This part joins a mower's plastic cutting disc to its motor shaft, at 3,000 rpm, and 20,000 are needed a year. Distances count down from the shaft's shoulder, where it steps from 12 to 8 mm; a 0.8 mm chamfer leaves the shoulder's face 10.4 mm across. The 8 mm end is 7 mm over its flat, 13.5 mm long, and has an M4 thread in its end for a screw with a 12 mm washer. The disc lies from 11 to 14 mm down. It has a 16.2 mm centre hole, four 4.3 mm holes on a 32 mm circle for M4 x 8 screws from below, and an upright ring of 45.2 mm inside diameter on top. A seal housing starts 2 mm above the shoulder. The motor gives 0.17 N m; braking or a struck blade may give 0.6 N m. Wet clippings get everywhere, and the disc must run true.

The disc's wobble grows with radius, so the hub takes its squareness from the shaft's shoulder. The end screw draws it up against that face. The hub is 14 mm long and the shaft 13.5 mm, so the washer presses on the hub and never on the shaft.

The bore is 8.04 mm with a matching flat over the full length. At 0.6 N m the edge of the flat sees about 20 MPa, easy for aluminium 6061 but a creep risk in plastic. Aluminium also cuts quickly and does not rust.

A 44 mm flange, 6 mm thick, backs the disc and fits inside its ring. Four M4 threads in it take 5 mm of screw. Below it a 16 mm spigot, 3 mm long, centres the disc and ends flush with its underside. Above it the body narrows to 20 mm.

It is turned from both ends, then the bore is broached and the threads are tapped in a jig.

The model, in build123d:

```python
"""Cutter hub. z points up along the shaft, whose shoulder lies at z = 61."""

import math
from build123d import *

WALL = 3
DRAFT = 1.5
COUNTERSINK = 0.3
CUT = Mode.SUBTRACT
DISC_Z = 47
DISC_PCD = 32
CUTTER_HUB, HUB_FLANGE, CUTTER_HUB_TOP = (44, 20, 16), 6, 61  # diameters of flange, body and spigot
SPINDLE_D = 8
SPINDLE_FLAT = 7
SPINDLE_PLAY = 0.04


def lean(height, angle=DRAFT):
    return abs(height) * math.tan(math.radians(angle))


def ring_of(radius, count, start=0.0, about=(0, 0)):
    turns = [math.radians(start + 360 * k / count) for k in range(count)]
    return [(about[0] + radius * math.cos(t), about[1] + radius * math.sin(t)) for t in turns]


def cone(at, z0, z1, d, angle=0.75):
    """A boss or a cored hole, d across at z0, that narrows toward z1."""
    way = Plane((at[0], at[1], z0), x_dir=(1, 0, 0), z_dir=(0, 0, z1 - z0))
    if not angle:
        return Solid.make_cylinder(d / 2, abs(z1 - z0), way)
    return Solid.make_cone(d / 2, d / 2 - math.copysign(lean(z1 - z0, abs(angle)), angle), abs(z1 - z0), way)


def bore(at, z0, z1, d):
    return cone(at, z0, z1, d, 0)


def cuboid(xs, ys, zs):
    return Solid.make_box(abs(xs[1] - xs[0]), abs(ys[1] - ys[0]), abs(zs[1] - zs[0]), Plane((min(xs), min(ys), min(zs))))


def turned(profile, at=(0, 0)):
    """The solid of an (r, z) profile, about an upright axis."""
    section = Face(Wire.make_polygon([(at[0] + r, at[1], z) for r, z in profile]))
    return Solid.revolve(section, 360, Axis((at[0], at[1], 0), (0, 0, 1)))


def flatted(d, over_flat, z0, z1):
    """A round with one flat, which faces +x."""
    return bore((0, 0), z0, z1, d).cut(cuboid((over_flat - d / 2, d), (-d, d), (z0, z1)))


def flat_lead_in(z, way, d):
    """A countersink at the mouth of a flatted bore, which runs out in the flat."""
    return cone((0, 0), z, z + way * 1.5, d + 2 * COUNTERSINK, 45)


flange, body, spigot = (d / 2 for d in CUTTER_HUB)
face, back = DISC_Z + WALL, DISC_Z + WALL + HUB_FLANGE
with BuildPart() as hub:
    add(turned([(0, DISC_Z), (spigot - 0.5, DISC_Z), (spigot, DISC_Z + 0.5), (spigot, face), (flange, face), (flange, back), (body, back), (body, CUTTER_HUB_TOP - 0.5), (body - 0.5, CUTTER_HUB_TOP), (0, CUTTER_HUB_TOP)]))
    add([flatted(SPINDLE_D + SPINDLE_PLAY, SPINDLE_FLAT + SPINDLE_PLAY, DISC_Z, CUTTER_HUB_TOP), flat_lead_in(CUTTER_HUB_TOP, -1, SPINDLE_D + SPINDLE_PLAY), *(bore(at, face, back, 4) for at in ring_of(DISC_PCD / 2, 4, 45))], mode=CUT)

result = hub.part
```
